The towing bridle of a sonar body must swing freely on two stainless shoulder bolts, 9.97 mm in diameter, and this bearing lines each of its stainless eyes. The eyes have 12 mm holes, and the thinnest is 6 mm thick; beside it only 2 mm is free before the next face, and the bearing must also take side thrust there. A launch snatch puts about 1.8 kN on one bearing, it turns slowly in seawater without care, and 150 are needed a year.

Stainless turning on stainless tends to gall, so the bush is phosphor bronze, which runs in seawater without grease.

Its body is 12.06 mm across, a 0.06 mm press in the 12 mm hole, with a 0.3 mm chamfer to start it. It is 5 mm long, so it stays inside the 6 mm eye. A flange 16 mm across and 1.8 mm thick takes the side thrust and leaves 0.2 mm of the 2 mm gap free.

The 10.1 mm bore is 0.13 mm over the bolt. That leaves play even if the press closes the bore by the full 0.06 mm. The bore is 6.8 mm long with the flange, so the snatch gives 1,800 / (9.97 × 6.8) = 27 MPa, modest for slow swinging. All faces are round, so it is turned from bar.

CAD program (CadQuery, mm):

```python
"""Pivot bush. Pressed into a boss or a cheek; its flange takes the side thrust."""

import cadquery as cq

PIVOT_HOLE = 12
BUSH_BORE, BUSH_PRESS, BUSH_L, BUSH_FLANGE_D, BUSH_FLANGE_T = 10.1, 0.06, 5, 16, 1.8
BUSH_D = PIVOT_HOLE + BUSH_PRESS

result = (
    cq.Workplane("XY")
    .circle(BUSH_D / 2)
    .extrude(-BUSH_L)
    .faces("<Z")
    .chamfer(0.3)
    .union(cq.Workplane("XY").circle(BUSH_FLANGE_D / 2).extrude(BUSH_FLANGE_T))
    .faces(">Z")
    .workplane()
    .hole(BUSH_BORE)
)
```
